- Closes a camping stove for carrying; open, it shields the flames from wind behind.
- Datums: the lid's lower edge and the stove's centre.
- Shut, it rests on the case's rim, whose outer edge is 629 x 395 mm with corners of about 80 mm radius.
- Packed contents reach 35 mm above the datum near the sides, and 32 mm within 190 mm of the centre.
- Hinges: fixing holes in the rear wall at x = ±172 and ±198, 7.35 mm up.
- Wind-panel catches: holes in both side walls, 35.5 and 44.5 mm behind the centre, 13 mm up.
- Latch: two holes 20 mm apart, 187 mm in front of the centre and 29 mm up, on a face sloping 40 degrees. Its thumb pad, 38 wide and 12 high, must be reached through the front.
- All these holes take 3 mm rivets.
- Wind: 15 N, spread.
- Weight: 2 kg at most. Rain, and about 105 °C.
- 60,000 a year.

A drawn shell has no seams to leak or rattle, and the volume pays for the dies. I use 0.8 mm drawing steel, powder coated. Its area is about 0.30 m², so it weighs 1.9 kg; 1 mm sheet would pass the 2 kg limit.

The lid is 632 x 394 mm, so its front and rear walls stand on the rim. At 41 mm high it has 40.2 mm inside, 5 mm over the tallest contents. The corners have an 80 mm radius, which follows the rim and draws easily.

The latch needs a 40 degree seat. I carry that slope all round as a bevel, 24 mm wide and 20 high, which also eases the draw.

A flat top of this size would drum and bend. Two pressed ribs, 530 mm long and 2.5 deep, and two steps 6 mm deep at front and rear stiffen it. Under the steps 34.2 mm is left, enough for the 32 mm there. A 39 x 13 mm window at the front edge shows the latch's pad.

CAD program (CadQuery, mm):

```python
"""Lid."""

import cadquery as cq
from math import atan2, cos, degrees, pi, radians, sin, tan

SIDES = (-1, 1)
SHEET = 0.8
RIVET_HOLE = 3.2
CASE_H = 65
FOOT_H = 20
RIM_Z = FOOT_H + CASE_H
LID_W = 632
LID_D = 394
LID_H = 41
LID_R = 80
LID_BEVEL_W, LID_BEVEL_H, LID_FILLET = 24, 20, 3
LID_Z = RIM_Z + 0.15  # shut, on two coats of paint
STEP_W, STEP_Y, STEP_H, STEP_ANGLE = 296, 100, 6, 59
RIB_L, RIB_W, RIB_H, RIB_Y, EMBOSS = 530, 13, 2.5, 80, 55
HINGE_X = 185
HINGE_Z = 78
LEAF_RIVETS = 26
LID_RIVET_Z = 14.5
LATCH_W = 38
LATCH_RIVETS = 20
LATCH_PAD = 12
WINDOW_W, WINDOW_H = LATCH_W + 1, LATCH_PAD + 1
CATCH_Y = 40
CATCH_RIVETS = 9
CATCH_RIVET_Z = 13


def pierced(holes):
    """What punches take out of a formed sheet: each hole is (middle, direction, diameter)."""
    return [
        cq.Solid.makeCylinder(d / 2, 3, cq.Vector(at) - cq.Vector(way) * 1.5, cq.Vector(way))
        for at, way, d in holes
    ]


X = (1, 0, 0)
Y = (0, 1, 0)
BEVEL = atan2(LID_BEVEL_H, LID_BEVEL_W)
LATCH_SEAT = cq.Plane(
    origin=(0, 10 - LID_D / 2, LID_H - LID_BEVEL_H + 10 * tan(BEVEL)),
    xDir=X,
    normal=(0, -sin(BEVEL), cos(BEVEL)),
)
LID_HOLES = [
    *[(LATCH_SEAT.toWorldCoords((s * LATCH_RIVETS / 2, 0, 0)), LATCH_SEAT.zDir, RIVET_HOLE) for s in SIDES],
    *[((s * LID_W / 2, CATCH_Y + t * CATCH_RIVETS / 2, CATCH_RIVET_Z), X, RIVET_HOLE) for s in SIDES for t in SIDES],
    *[((s * HINGE_X + t * LEAF_RIVETS / 2, LID_D / 2, HINGE_Z + LID_RIVET_Z - LID_Z), Y, RIVET_HOLE) for s in SIDES for t in SIDES],
]


def lid_form(skin, below=0):
    """The lid as a solid, skin under its outer face."""
    wall, run = LID_H - LID_BEVEL_H - skin * tan(pi / 4 - BEVEL / 2), 120 / tan(radians(STEP_ANGLE))
    above = cq.Plane(origin=(0, 0, LID_H - skin + 1), xDir=X, normal=(0, 0, -1))
    grow = tan(radians(EMBOSS)) + skin * tan(radians(45 - EMBOSS / 2))

    outline = cq.Sketch().rect(LID_W - 2 * skin, LID_D - 2 * skin).vertices().fillet(LID_R - skin)
    form = (
        cq.Workplane("XY", origin=(0, 0, -below))
        .placeSketch(outline)
        .extrude(below + wall)
        .faces(">Z")
        .workplane()
        .placeSketch(outline)
        .extrude(LID_H - skin - wall, taper=90 - degrees(BEVEL))
    )

    # two trapezoid steps
    half = STEP_W / 2 + grow * tan(radians(STEP_ANGLE / 2))
    near = STEP_Y - grow
    trapezoid = (
        cq.Sketch()
        .polygon([(-half, near), (half, near), (half + run, near + 120), (-half - run, near + 120), (-half, near)])
        .vertices("<Y")
        .fillet(30 + grow)
    )
    step = cq.Workplane(above).placeSketch(trapezoid).extrude(STEP_H + 1, taper=EMBOSS)

    # two ribs
    ribs = (
        cq.Workplane(above)
        .pushPoints([(0, RIB_Y), (0, -RIB_Y)])
        .slot2D(RIB_L + 2 * grow, RIB_W + 2 * grow)
        .extrude(RIB_H + 1, taper=EMBOSS)
    )

    return (
        form.cut(step)
        .cut(step.rotate((0, 0, 0), (0, 0, 1), 180))
        .cut(ribs)
        .edges()
        .filter(lambda e: e.BoundingBox().zmin > 1)
        .fillet(LID_FILLET)
    )


lid = lid_form(0).cut(lid_form(SHEET, 1))
for punch in pierced(LID_HOLES):
    lid = lid.cut(punch)

# the latch's pad shows through here
window = cq.Workplane("XY", origin=(0, -LID_D / 2, 0)).box(WINDOW_W, 4, 2 * WINDOW_H)

result = lid.cut(window)
```
